Twelve thin iris blades need fixed pivots inside a camera lens, in a unit that can be built on the bench and then slipped into a 40 mm bore on to a ledge of 35.5 mm bore. From the ledge upward, a 1.4 mm screw tip stands 1 mm high at 19.2 mm radius to fix the angle, the blades (1.4 mm pins on a 14.5 mm radius, 1.3 mm deep, the first 1° anticlockwise from the screw, seen from above) need a room 36 mm across and 1 mm high, and above them turns a 37.92 mm drive ring, 3.8 mm high, under a 1.1 mm spring washer pressing with 4.4 N. A threaded ring clamps the unit from above, where the bore ends at 7.1 mm; two opposite 2.2 mm pins leave the drive ring radially, 2.2 mm above its lower face, and swing 39° each way from the screw's direction, and light passes through a 23 mm opening; 1,000 a year, run dry.

One cup carries everything, so the iris can be tried before it goes into the barrel. It is turned from free-cutting brass tube; holes, gaps and keyway are then cut in one holding, which keeps the blades in step with the alignment screw. It is tumbled and blackened.

- **Fit:** 39.96 mm outside gives 0.04 mm of play in the bore, with a 0.3 mm lead-in.
- **Height:** 1.5 mm of floor, 1 mm for the blades and 4.9 mm for drive ring and washer make 7.4 mm. That stands 0.3 mm above the end of the bore, so the clamping ring grips this wall.
- **Step:** the bore widens from 36 to 38 mm above the blades. The drive ring runs on this step, and the blades carry no spring force.
- **Pivots:** twelve 1.5 mm holes give the pins 0.1 mm of play.
- **Gaps:** two openings in the wall leave the radial pins at least 0.8 mm spare at each end, so they never stop here.

The floor's 23.4 mm window clears the full opening.

The part in FreeCAD (millimetres):

```python
"""Pivot ring. The blades lie on its floor, the drive ring runs on the step above them, and the lock ring bears on its wall."""

import math

import FreeCAD as App
import Part
from FreeCAD import Vector

EDGE = 0.15  # broken edges
LEAD = 0.3  # chamfer where a thread or a fit begins
BLADES, OPEN_D = 12, 23
TRAVEL = 78
BLADE_W = 6
BLADE_SPAN = 140
PIN_R = (OPEN_D + BLADE_W) / 2
PIN_HOLE = 1.5
WINDOW_D = 23.4  # through pivot ring and drive ring
PIVOT_SEAT, SLIP, PIVOT_FLOOR = 40, 0.04, 1.5  # a cup that holds the whole iris and slips into the barrel
ROOM_D, ROOM_H = 36, 1  # for the blades
GAP_W, GAP_Z = 4, 3.3  # two gaps in the cup's wall, in which the drive screws travel
KEY_R, KEYWAY_W = 19.2, 1.5  # the tip of a screw in the barrel's ledge lines the cup up with the stops and the index
DRIVE_BORE = 38
DRIVE_H = 3.8
DRIVE_SCREW_Z = 2.2
WAVE_H = 1.1
SCREWS = 2  # drive screws, opposite each other, with a gap for each
SLOT_Z = 15.1
DRIVE_Z = SLOT_Z - DRIVE_SCREW_Z
PIVOT_Z = DRIVE_Z - ROOM_H - PIVOT_FLOOR
LOCK_Z = DRIVE_Z + DRIVE_H + WAVE_H
PIVOT_H = LOCK_Z - PIVOT_Z
SIDES = [360 * k / SCREWS for k in range(SCREWS)]


def land(d, z0, z1, start=0, end=0):
    """(diameter, z) points of a turned cylinder with a chamfer at either end; a bore's chamfers are negative."""
    return [(d - 2 * start, z0)] * bool(start) + [(d, z0 + abs(start)), (d, z1 - abs(end))] + [(d - 2 * end, z1)] * bool(end)


def section(outside, inside):
    """Half section of a turned piece between its two outlines."""
    points = [Vector(d / 2, 0, z) for d, z in outside + inside[::-1]]
    return Part.Face(Part.makePolygon(points + points[:1]))


def polar(r, degrees):
    """(x, y) of a point given by radius and angle."""
    return Vector(r * math.cos(math.radians(degrees)), r * math.sin(math.radians(degrees)), 0)


PIVOT_OUTSIDE = land(PIVOT_SEAT - SLIP, 0, PIVOT_H, LEAD, EDGE)
PIVOT_INSIDE = land(WINDOW_D, 0, PIVOT_FLOOR) + land(ROOM_D, PIVOT_FLOOR, PIVOT_FLOOR + ROOM_H) + land(DRIVE_BORE, PIVOT_FLOOR + ROOM_H, PIVOT_H, 0, -EDGE)
GAP_R = (PIVOT_SEAT + DRIVE_BORE) / 4
FIRST_HOLE = -TRAVEL / 2 - BLADE_SPAN  # degrees from the keyway

ring = section(PIVOT_OUTSIDE, PIVOT_INSIDE).revolve(Vector(0, 0, 0), Vector(0, 0, 1), 360)

pins = [
    Part.makeCylinder(PIN_HOLE / 2, PIVOT_FLOOR, polar(PIN_R, FIRST_HOLE + 360 * k / BLADES))
    for k in range(BLADES)
]
ring = ring.cut(pins)

outer, inner = GAP_R + GAP_W / 2, GAP_R - GAP_W / 2
half = TRAVEL / 2
first_tip = polar(GAP_R, -half) + polar(GAP_W / 2, -half - 90)
last_tip = polar(GAP_R, half) + polar(GAP_W / 2, half + 90)
outline = Part.Wire([
    Part.Arc(polar(outer, -half), polar(outer, 0), polar(outer, half)).toShape(),
    Part.Arc(polar(outer, half), last_tip, polar(inner, half)).toShape(),
    Part.Arc(polar(inner, half), polar(inner, 0), polar(inner, -half)).toShape(),
    Part.Arc(polar(inner, -half), first_tip, polar(outer, -half)).toShape(),
])
gap = Part.Face(outline).extrude(Vector(0, 0, PIVOT_H))
gap.translate(Vector(0, 0, GAP_Z))
for side in SIDES:
    ring = ring.cut(gap.rotated(Vector(0, 0, 0), Vector(0, 0, 1), side))

keyway = Part.makeCylinder(KEYWAY_W / 2, GAP_Z, Vector(KEY_R, 0, 0)).fuse(
    Part.makeBox(KEYWAY_W, KEYWAY_W, GAP_Z, Vector(KEY_R, -KEYWAY_W / 2, 0))
)
ring = ring.cut(keyway)

result = ring
Part.show(result)
```
